- Keeps the operator's hands away from a crank that tilts a gripper. The operator stands behind it.
- Datum: the tilt axis, and the outer face of the fork that carries it.
- The crank's pin, in a 50 mm square clevis, runs behind the axis on a 140 mm radius, from 92 mm above it to 106 mm below. Its rod comes from above. The clevis reaches 58 mm above the pin and 18 mm below it; the rod's cylinder ends 214 mm above the axis.
- The fork has M5 threads 22 mm behind the axis, 45 and 70 mm above it. A washer, 50 mm across, covers the axis on that face.
- A flat plate closes the opposite side, its inner face 70 mm from the datum face.
- At rest the gripper's top lies 55 mm below the axis, and is wider than the fork. Its rear cover, also wider than the fork, starts 99 mm below the axis and reaches 152 mm behind it.
- Light knocks, oil mist. 40 a year.

Hands can reach the crank from the side and from behind, so one sheet covers both: a side wall on the fork and a back wall folded from it. DC01, 2 mm thick, folds cleanly and stands knocks; red paint marks the hazard.

The back wall's outer face stands 210 mm behind the axis. The clevis reaches about 165 mm, which leaves some 40 mm for its rocking. The fold is 71.7 mm deep over all and stops 0.3 mm short of the plate opposite, so one bend closes the box.

The side wall runs from 47 mm below the axis to 95 mm above, and from 60 mm behind the axis backward it rises to 190 mm. Its lower edge stays 8 mm over the gripper, and its front edge is cut back to pass the washer by 2 mm. Two 5.5 mm holes take the screws.

Top and bottom stay open for rod and crank. At rest the clevis reaches 150 mm above the axis, with only 10 mm between it and the side wall. Above walls of 95 mm it would stand some 55 mm clear, and could drag a finger over the top edge into that gap as it sinks. So side and back wall rise to 190 mm, which is 40 mm over the clevis and 24 mm under the cylinder: only the smooth rod passes that edge. The raised part starts some 20 mm in front of the clevis.

The plate opposite leaves the same gap. Its designer is asked to raise it likewise, to 190 mm above the axis from 60 mm behind it backward, and the tilt must not run until that is done.

At full tilt the clevis dips below the side wall, its pin by 59 mm. Covering that at the side would block the gripper, but the back wall passes 56 mm behind it, and reaches down to 140 mm below the axis. A strip of side wall, 15 mm wide, goes down with it, so that the bend stiffens it over its whole length; the strip stays 43 mm behind the gripper's rear cover. From the side a hand can still get at the pin there and be caught on the lower edge: that risk remains, and the side wall carries a warning sign, "crushing of hands", on oil-proof film stuck over the paint. The sign holds for the open top too, where a hand can still reach down to the clevis.

As the gripper swings back to rest, its rear cover closes to 43 mm from the strip and 56 mm from the back wall. A hand needs 100 mm there, and can be crushed if it reaches up under that edge. That risk remains too, and the back wall, which faces the operator, carries the same sign.

The model, in FreeCAD:

```python
"""Tilt guard, drawn with its side wall lying flat: x runs back from the tilt axis, y is the height above the floor, with the axis at y = 465, and z = 0 is the side wall's outer face, so the fork's face is at z = 2."""

import math

import FreeCAD as App
import Part
from FreeCAD import Vector

ARM = 70
ARM_FOOT = 560
GUARD_T, GUARD_BACK, GUARD_LOW = 2, -210, 418
GUARD_TOP, GUARD_RISE = 655, -60  # from GUARD_RISE backward the walls stand higher than the clevis at rest
BACK_LOW, BACK_STRIP = 325, -195  # the back wall hides the clevis at full tilt; a strip of side wall goes down with it
GUARD_SCREWS = [(-22, 535), (-22, 510)]
CLEARANCE = {4: 4.5, 5: 5.5, 6: 6.6, 8: 9, 10: 11, 12: 13.5, 16: 17.5}


def outline(points):
    return Part.Face(Part.makePolygon(points + points[:1]))


def flange(x, y, width, length, t):
    """A flange of folded sheet: its bend starts at x and leads away along +x, and it runs along y from the given y; the inner radius is one thickness."""
    r = 2 * t
    s = math.sqrt(0.5)
    outer, inner = x + r, x + t
    top = r + length
    edges = [
        Part.Arc(Vector(x, y, 0), Vector(x + r * s, y, r - r * s), Vector(outer, y, r)).toShape(),
        Part.LineSegment(Vector(outer, y, r), Vector(outer, y, top)).toShape(),
        Part.LineSegment(Vector(outer, y, top), Vector(inner, y, top)).toShape(),
        Part.LineSegment(Vector(inner, y, top), Vector(inner, y, r)).toShape(),
        Part.Arc(Vector(inner, y, r), Vector(x + t * s, y, r - t * s), Vector(x, y, t)).toShape(),
        Part.LineSegment(Vector(x, y, t), Vector(x, y, 0)).toShape(),
    ]
    return Part.Face(Part.Wire(edges)).extrude(Vector(0, width, 0))


def guard_outline(back):
    return [(back, BACK_LOW), (BACK_STRIP, BACK_LOW), (BACK_STRIP, GUARD_LOW), (-88, GUARD_LOW), (-30, 470), (-12, 495), (-12, ARM_FOOT),
            (GUARD_RISE, ARM_FOOT), (GUARD_RISE, GUARD_TOP), (back, GUARD_TOP)]


base = outline([Vector(-x, z, 0) for x, z in guard_outline(GUARD_BACK + 2 * GUARD_T)]).extrude(Vector(0, 0, GUARD_T))
back_wall = flange(-GUARD_BACK - 2 * GUARD_T, BACK_LOW, GUARD_TOP - BACK_LOW, ARM - GUARD_T - 0.3, GUARD_T)
part = base.fuse(back_wall).removeSplitter()

for x, z in GUARD_SCREWS:
    part = part.cut(Part.makeCylinder(CLEARANCE[5] / 2, GUARD_T + 2, Vector(-x, z, -1)))

result = part  # painted red; a warning sign is stuck on the outer face of each wall
Part.show(result)
```
